- Closes the top of a cylinder barrel, holds the rod's guide bush, and takes the blow if the piston overruns.
- Datum: the barrel's end face; up is positive.
- Barrel: 55 mm outside, 50 mm bore. Its top 4 mm are a plain 53.45 mm pilot; below that is an M55 × 1 thread down to −13 mm. A sensor box stands on the barrel from −16 mm down.
- Bush: pressed in from below, 36.03 mm outside and 22 mm long, with a 39.7 × 2 mm collar at its lower end. The collar's face lies at +2 mm and is the hard stop.
- Buffer: a soft ring, 36 mm bore, 46.3 mm outside, 11 mm high, pushed in round the stop. It must have room to swell both ways.
- Stop load 7 kN upward. The rod must run true to the barrel.
- The cap comes off for service. 120 a year.

Bush, buffer and barrel must share one axis, so the cap is turned from S235 bar, with the pilot bore and the bush's seat cut true to each other. The 53.5 mm bore on the barrel's plain end does the centring, and the thread only holds.

The skirt is 12 mm long, which ends 4 mm above the sensor box and gives 8 mm of engaged thread: 7,000 / (π × 54 × 8 / 2) = 10 MPa in shear. Outside it 2.5 mm of wall is left, hence 60 mm diameter.

The stop load must not push the bush out of its press fit. Its collar therefore bears on a shoulder in the cap, at 7,000 / 163 = 43 MPa. The buffer sits in a recess 46 mm wide and only 2 mm deep, so most of its height is free to swell.

A 44 mm boss on top lengthens the bush's seat. A round cap gives a spanner no grip, so two 4 mm holes, 52 mm apart, take a face spanner. It is blackened.

The part in build123d (millimetres):

```python
"""Front cap. z = 0 is the skirt's lower end, 12 mm below the barrel's end face."""

from build123d import *

LEAD_IN = 0.5  # chamfer on the outer edges of skirt and boss, and at the mouth of the bush's seat
BARREL_D = 55
CAP_D, CAP_H, CAP_SKIRT, CAP_BOSS_D, CAP_BOSS_H = 60, 31, 12, 44, 3
CAP_PILOT = 53.5
CAP_PILOT_H = 3
CAP_PIN, CAP_PINS_APART = 4, 52  # for a face spanner
BUFFER_SEAT = 2
UPPER_BUFFER = (46, 36)
BUSH_D = 36
BUSH_COLLAR_D = 40
BUSH_COLLAR_T = 2


def revolved(*outline):
    """A turned body about z from (diameter, z) corners."""
    with BuildPart() as body:
        with BuildSketch(Plane.XZ):
            Polygon(*[(d / 2, z) for d, z in outline], align=None)
        revolve(axis=Axis.Z)
    return body.part


CAP_TOP, CAP_THREAD_L = CAP_H + CAP_BOSS_H, CAP_SKIRT - CAP_PILOT_H
CAP_PINS = [(0, j * CAP_PINS_APART / 2) for j in (-1, 1)]

floor = CAP_SKIRT + BUFFER_SEAT
seat = floor + BUSH_COLLAR_T
blank = revolved(
    (BARREL_D, 0), (CAP_D - 1, 0), (CAP_D, LEAD_IN), (CAP_D, CAP_H - 1), (CAP_D - 2, CAP_H), (CAP_BOSS_D, CAP_H), (CAP_BOSS_D, CAP_TOP - LEAD_IN), (CAP_BOSS_D - 1, CAP_TOP),
    (BUSH_D, CAP_TOP), (BUSH_D, seat + LEAD_IN), (BUSH_D + 2 * LEAD_IN, seat), (BUSH_COLLAR_D, seat), (BUSH_COLLAR_D, floor), (UPPER_BUFFER[0], floor),
    (UPPER_BUFFER[0], CAP_SKIRT), (CAP_PILOT, CAP_SKIRT), (CAP_PILOT, CAP_THREAD_L), (BARREL_D, CAP_THREAD_L),
)  # fmt: skip
drilled = revolved((0, 0), (CAP_PIN, 0), (CAP_PIN, -CAP_PIN), (0, -1.3 * CAP_PIN))
with BuildPart() as cap:
    add(blank)
    with Locations(*[(x, y, CAP_H) for x, y in CAP_PINS]):
        add(drilled, mode=Mode.SUBTRACT)

result = cap.part
```
